Each of the two stands under the panel table has a post on the operator's side that also houses cables. 40 a year, one design for both stands.

Heights are from the floor; sideways sizes from the post's centre line. An 80 x 80 tie (centre 260 high) and a head tube 120 wide by 80 high (centre 642) meet the inner face, both 50 mm off centre. A floor frame joins at 110 to 150. The post carries about 3 kN.

The outer face takes:
- a cover with M6 screws at ±85, heights 160, 360 and 560
- small lids with M6 on the centre line at 180, 250, 565 and 635, over cable ways at 215 and 600
- a head plate 220 wide, from 715 to 975, with M8 screws at ±85, heights 740 and 950, over a cable way at 845.

A 4.8 mm cap closes the top, level with the head plate.

Strength hardly matters: 3 kN on the 4,900 mm² of tube left beside a cable way is 0.6 MPa. The head tube brings the load in at the inner face, 60 mm from the middle one way and 50 mm the other, and that bending adds 1.4 MPa. The sum is 2 MPa, where S235 yields at 235. The covers set the section.

I use S235 rectangular tube, 220 x 120 x 8. It is as wide as the head plate and leaves room inside for cables. The 8 mm wall gives an M8 screw six turns of thread, so nothing needs a nut inside a closed post.

The tube is sawn to 860 mm, from 110 to 970 above the floor; the cap brings it to the head plate's top edge. All holes are in the outer wall and are drilled in one jig: ten for M6, four for M8, and three 25 mm cable ways at 215, 600 and 845. Both stands get the full pattern, so there is one part and one jig. The lower end stays open and is chamfered by 0.3 mm. The post is painted after welding.

The part in build123d (millimetres):

```python
"""Near post."""

from collections import namedtuple
from build123d import *

Section = namedtuple("Section", "w h wall corner", defaults=(0, 0))  # lying: wide by high; standing: along x by along y
EDGE_BREAK = 0.3  # on the open rims and ends of pieces that are too large to tumble
UP = (0, 0, 1)
AHEAD = (1, 0, 0)
FAR = (0, 1, 0)
SIDES = (-1, 1)
STAND_Z = 110
STAND_TOPS = (970, 820)
POST = Section(220, 120, 8, 12)
POST_SCREW_XS = (-85, 85)
POST_SCREW_ZS = (160, 360, 560)
HEAD_PLATE_Z = 845
HEAD_PLATE_SCREWS = (170, 210)
POST_PASS = 25
POST_PASS_ZS = (215, 600)
POST_PASS_SCREWS = 70


def facing(point, way, x=None):
    """The place at a point whose z points that way."""
    return Plane(point, x_dir=x or (FAR if abs(way[0]) > 0.5 else AHEAD), z_dir=way).location


def about(middle, size):
    return middle - size / 2, middle + size / 2


def square(pitch, across=None):
    return [(i * pitch / 2, j * (across or pitch) / 2) for i in SIDES for j in SIDES]


def plane_across(axis, at):
    """Sketch plane square to an axis; it reads (y, z), (x, z) or (x, y)."""
    return {"X": Plane.YZ.offset(at), "Y": Plane.XZ.offset(-at), "Z": Plane.XY.offset(at)}[axis]


def pull(sketch, axis, span, mode=Mode.ADD):
    extrude(sketch.sketch, amount=span[1] - span[0], dir={"X": AHEAD, "Y": FAR, "Z": UP}[axis], mode=mode)


def bar(section, axis, span, at=(0, 0), mode=Mode.ADD):
    """A length of flat bar or hollow section."""
    with BuildSketch(plane_across(axis, span[0])) as sketch:
        with Locations(at):
            Rectangle(section.w, section.h)
            if section.corner:
                fillet(sketch.vertices(), section.corner)
            if section.wall:
                RectangleRounded(section.w - 2 * section.wall, section.h - 2 * section.wall, section.corner - section.wall, mode=Mode.SUBTRACT)
    pull(sketch, axis, span, mode)


def rounds(points, way, d, length, mode=Mode.ADD):
    with Locations(*[facing(point, way) for point in points]):
        Cylinder(d / 2, length, align=(Align.CENTER, Align.CENTER, Align.MIN), mode=mode)


def holes(points, way, d, depth):
    rounds(points, way, d, depth, Mode.SUBTRACT)


def pattern(centre, offsets):
    return [(centre[0] + u, centre[1] + v) for u, v in offsets]


def pairs(ys, spacing):
    """The row of holes that takes a pair of screws at each place."""
    return sorted({v for y in ys for v in about(y, spacing)})


def post_screws():
    return [(x, z) for x in POST_SCREW_XS for z in POST_SCREW_ZS]


def pass_screws(heights):
    return [(0, z) for z in pairs(heights, POST_PASS_SCREWS)]


def head_plate_screws():
    return pattern((0, HEAD_PLATE_Z), square(*HEAD_PLATE_SCREWS))


with BuildPart() as post:
    bar(POST, "Z", (STAND_Z, STAND_TOPS[0]))
    chamfer(post.edges().group_by(Axis.Z)[0], EDGE_BREAK)
    for points, d in ((post_screws() + pass_screws(POST_PASS_ZS), 6), (head_plate_screws(), 8), ([(0, z) for z in (*POST_PASS_ZS, HEAD_PLATE_Z)], POST_PASS)):
        holes([(x, -POST.h / 2, z) for x, z in points], FAR, d, POST.wall)

result = post.part
```
